In a small dosing pump a ceramic piston is turned and stroked by a pin that sticks out sideways. This part joins the two. Measure along the piston from the pin's axis.

The piston is 5 mm thick. Its end lies 4.5 mm above the pin's axis, and its shank has a flat, 2 mm from the centre, that faces 90° away from the pin. The pin is ground to 4.02 mm where it is pressed in, and is driven at a radius of 15 mm. Everything turns inside a cup of 24 mm bore, whose floor is 10.5 mm below the pin, while the piston leans by up to 12°. A nut comes within 14 mm above the pin.

The drive gives 1 N m at most, at up to 1,200 rpm. The ceramic must never take the pressing force. Salt solution may seep in. Eight pumps a machine, 160 parts a year.

Salt rules out plain steel, so I turn it from 316: 10 mm in diameter and 17 mm long, from 5 mm below the pin to 12 mm above. That stays 2 mm short of the nut. Leaning by 12°, it also sinks 3 mm at the low end of the stroke, and its lower edge still clears the cup's floor by 1.7 mm.

The piston is bonded into a 5.05 mm bore, 7.5 mm deep. The flat runs the whole depth of the bore, and leaves the bond 12.5 mm of the shank's 15.7 mm girth. At 1 N m it carries 1,000 / 2.5 / (12.5 × 7.5) = 4.3 MPa in shear. An M3 set screw on the shank's flat fixes the angle between piston and pin.

The pin's hole is reamed to 4 mm right through, for a press fit of 0.02 mm. Between it and the piston's end 2.5 mm of metal remains, so the pin can be pressed in before the ceramic is there. Both ends are chamfered by 0.5 mm.

The model, in CadQuery:

```python
"""Piston collar. z runs along the piston, upward; the pin's axis lies along x at z = 33."""

import cadquery as cq

PIN_Z = 33
PIN_D = 4
COLLAR_D, COLLAR_Z, PISTON_D, PISTON_Z, BOND = 10, (28, 45), 5, (37.5, 86), 0.05
COLLAR_SCREW_Z = 41.5

collar = (
    cq.Workplane("XY", origin=(0, 0, COLLAR_Z[0]))
    .circle(COLLAR_D / 2)
    .extrude(COLLAR_Z[1] - COLLAR_Z[0])
    .edges("%CIRCLE")
    .chamfer(0.5)
    .faces(">Z")
    .workplane()
    .hole(PISTON_D + BOND, COLLAR_Z[1] - PISTON_Z[0])
)
pin_hole = cq.Workplane("YZ", origin=(0, 0, PIN_Z)).circle(PIN_D / 2).extrude(COLLAR_D, both=True)
# A tapped through hole is drawn at its major diameter.
screw_hole = cq.Workplane("XZ", origin=(0, 0, COLLAR_SCREW_Z)).circle(3 / 2).extrude(COLLAR_D)

result = collar.cut(pin_hole).cut(screw_hole)
```
